- Job: spread the load of a pair of M8 screw heads inside a hollow aluminium beam of a spraying drone's frame.
- The beam is 65 mm high and 30 mm wide inside, with 2.5 mm walls. The part lies flat against one of the tall walls.
- Datum: the middle of that wall's height. The screws stand 25 mm above and below it, on one upright line.
- Worst load: 5.5 kN from the pair, at the rotors' peak thrust.
- A cable grommet's lip comes within 13.5 mm of the screw line.
- It goes in through the beam's open end and slides along it to its place.
- Damp, with traces of crop chemicals.
- 5,600 a year.

On its own the 2.5 mm wall would dish under the heads. The stiff places are the beam's corners, and each screw is only 7.5 mm from one, so the part has to reach them.

I make it 64.4 mm long in a 65 mm space: it slides in freely, can't turn while the screws are started, and ends within half a millimetre of both corners. At 5 mm it is twice as thick as the wall and so eight times as stiff for the same width. The width is 24 mm, which keeps its edge 12 mm from the screw line and 1.5 mm clear of the grommet.

Two 9 mm holes, 50 mm apart, take the screws. The shape is flat and symmetrical, so it fits either way round. Laser cutting from 6061-T6 plate gives outline and holes in one step with no tool to pay for. Tumbling takes off the burrs that would scratch the beam on the way in, and the plate is anodised like the beam.

The model, in FreeCAD:

```python
"""Backing plate. x runs up the wall from the middle of its height; the face at z = 0 lies on the wall."""

import FreeCAD as App
import Part
from FreeCAD import Vector

PORT_Z = 25
BACKING = (64.4, 24, 5)
CLEAR = {2.5: 2.9, 3: 3.4, 4: 4.5, 5: 5.5, 6: 6.6, 8: 9}
BOTH = (1, -1)


def rounded(w, h, depth, r):
    box = Part.makeBox(w, h, depth, Vector(-w / 2, -h / 2, 0))
    corners = [e for e in box.Edges if e.BoundBox.ZLength > depth / 2]
    return box.makeFillet(r, corners)


BACKING_HOLES = [Part.makeCylinder(CLEAR[8] / 2, BACKING[2], Vector(s * PORT_Z, 0, 0)) for s in BOTH]

plate = rounded(*BACKING, 2).cut(BACKING_HOLES)

result = plate
Part.show(result)
```
